The float's pulley drives the chart gear through this shaft. Distances run outward from the inner face of the bearing housing.

- Two ball bearings, 8 × 16 × 5 mm, at 0 to 5 and 19 to 24. End play is to be limited at the outer one, where a shim ring, 8 × 10 × 0.5 mm, goes against the bearing's inner ring.
- Gear flange, bore 7 mm, at −4 to 0, permanently fixed. The gear, 3 mm thick with a 7 mm bore, lies against it and is exchanged in the field; a knurled nut, 1/4-32 UNEF and 8.5 mm long, holds it.
- Pulley flange, bore 7 mm, at 34 to 49.5, removable, with an M3 set screw at 40.
- The pulley's web, bore 7 mm, at 49.5 to 54.5, is clamped by a 3 mm washer (bore 6.5 mm) and a 7 mm nut of the same thread.

The line pulls at 48, normally with about 4 N and at worst with 100 N, both falls together. The shaft goes in from the gear side with its gear flange on. Damp air. 300 a year.

Everything outboard has to pass through the bearings, so the diameters step down from 7.99 mm at the bearings, and only the gear flange is pressed on, over a 7.03 mm knurl. The shaft is turned from stainless 303 and is 82.5 mm long.

A groove 7 mm in diameter, just outside the outer bearing, takes a retaining ring. The groove runs from 24.7 to 25.65, so with the 0.9 mm ring against its outer wall and the 0.5 mm shim between ring and bearing 0.25 mm of end play is left. The groove is the highest-stressed section: 100 N at 23.3 mm gives 2330 N mm, or 69 MPa.

The pulley flange slides on a 6.98 mm seat. Its set screw bites in a 6.2 mm neck, so the burr stays below the seat and the flange still comes off.

At both ends the 7 mm seat stops short of the clamped piece's face, by 0.3 mm at the gear and 0.5 mm at the pulley. The nuts therefore clamp the gear and the pulley and never tighten on a shoulder. A 5.2 mm relief ends each 1/4-32 thread.

CAD program (FreeCAD, mm):

```python
"""Pulley shaft, along z from its gear end; the inner face of the bearing housing is at z = 15.5."""

import FreeCAD as App
import Part
from FreeCAD import Vector

INCH_D = 6.35
SEAT_D = 7
SHAFT_NECK_D = 6.2
PULLEY_SHAFT = [(INCH_D, 7.2, 0.6), (5.2, 1.6), (SEAT_D - 0.03, 2.7, 0.4), (SEAT_D + 0.03, 4), (7.99, 24.7, 0.1), (7, 0.95), (7.9, 8.35, 0.1),
                (SEAT_D - 0.02, 3.5), (SHAFT_NECK_D, 5), (SEAT_D - 0.02, 11.5, 0.4), (5.2, 2), (INCH_D, 11, 0.6)]  # knurled under the gear flange


def contour(steps):
    """The corners (radius, z) of a stepped outside, with every outer edge chamfered."""
    corners, z = [(0, 0)], 0
    radii = [0, *(step[0] / 2 for step in steps), 0]
    for (_, long, *size), before, r, after in zip(steps, radii, radii[1:], radii[2:]):
        first, last = (max(0, min(size[0] if size else 0.3, r - other)) for other in (before, after))
        corners += [(r - first, z), (r, z + first), (r, z + long - last), (r - last, z + long)]
        z += long
    corners.append((0, z))
    return list(dict.fromkeys((round(r, 3), round(z, 3)) for r, z in corners))


points = [Vector(r, 0, z) for r, z in contour(PULLEY_SHAFT)]
profile = Part.Face(Part.makePolygon(points + points[:1]))
result = profile.revolve(Vector(0, 0, 0), Vector(0, 0, 1), 360)
Part.show(result)
```
